Each of the nine rollers on a pallet conveyor turns on a fixed axle. Distances are from the axle's near end. Two upright steel plates, 4.76 mm thick, carry it: one starts at 3 mm, the other at 1,214.2 mm. Each has a slot 20.2 mm wide with a round floor of 12.5 mm radius. The first plate's slot is open at the top; the other's ends 16 mm above the axis, so the axle goes in there tilted, then drops into the first. It must not turn. Two 6205 bearings, 25 mm bore and 15 mm wide, start at 21 and 1,183 mm, and their inner rings must slide on by hand. The roller carries 1.4 kN in normal work, and up to 4.9 kN while a pallet's edge crosses. The middle roller is also driven by a chain from below, at 1,134 mm, which pulls it down with up to 2.8 kN more at the motor's peak torque. The firm needs 216 a year.

I saw the axle from 25.4 mm C45 bar at 1,222 mm, so it stands 3 mm proud of each plate. Most of its length stays as bought. Only the ends are ground to 24.99 mm, for 39 mm at one end and 42 mm at the other, so the bearings slide on by hand.

Two flats, 20 mm apart and 8.5 mm long, are milled at each end. They drop into the 20.2 mm slots and keep the axle from turning, while its round underside rests on the slot's floor.

At 4.9 kN, each bearing takes 2.45 kN about 26 mm from its plate. That is 64 Nm, or 42 MPa. The middle roller is worse off: should a pallet jam with its edge there, the chain's pull brings the far bearing to 5.2 kN. That is 134 Nm, or 88 MPa, and C45 yields only above 300 MPa. Stiffness is the weak side: in normal work the long bar bows and tilts the bearings by about 0.13 degrees, and by about 0.5 degrees for a moment at the peak. In such a jam, the middle roller's far bearing tilts by about 0.85 degrees. Bearing life has to be tested, on the middle roller with its chain's pull.

The model, in CadQuery:

```python
"""Roller axle."""

import cadquery as cq

DECK_Y = 630
DECK_FLANGE = 44
ROLLER_NEAR = -572
COLLAR = 3
HUB_END = 616
BEARING_IN = 7
BEARING_W = 15
AXLE_BAR, AXLE_SEAT, AXLE_EDGE = 25.4, 24.99, 0.3  # the outer rings turn and are pressed in; the inner ones slide on the axle
RAIL_Y = DECK_FLANGE - DECK_Y
AXLE_PROUD = 3
AXLE_FLATS = 20
FLAT_L = 8.5
AXLE_END = RAIL_Y - AXLE_PROUD
AXLE_L = DECK_Y + AXLE_PROUD - AXLE_END
NEAR_SEAT, FAR_SEAT = ROLLER_NEAR - COLLAR + BEARING_IN - AXLE_END, DECK_Y + AXLE_PROUD - HUB_END + BEARING_IN  # from each end of the axle to its bearing

bar_r, seat_r = AXLE_BAR / 2, AXLE_SEAT / 2
step = bar_r - seat_r
bar_start, bar_end = NEAR_SEAT + BEARING_W + 3, AXLE_L - FAR_SEAT - BEARING_W - 3

# half section, with a lead-in chamfer on every outer edge
axle = (
    cq.Workplane("XZ")
    .polyline([
        (0, 0),
        (seat_r - AXLE_EDGE, 0),
        (seat_r, AXLE_EDGE),
        (seat_r, bar_start),
        (bar_r, bar_start + step),
        (bar_r, bar_end - step),
        (seat_r, bar_end),
        (seat_r, AXLE_L - AXLE_EDGE),
        (seat_r - AXLE_EDGE, AXLE_L),
        (0, AXLE_L),
    ])
    .close()
    .revolve(360, (0, 0, 0), (0, 1, 0))
)

for start in (0, AXLE_L - FLAT_L):
    flats = (
        cq.Workplane("XY", origin=(0, 0, start))
        .rarray(AXLE_FLATS + 10, 1, 2, 1)
        .rect(10, 2 * AXLE_BAR)
        .extrude(FLAT_L)
    )
    axle = axle.cut(flats)

result = axle
```
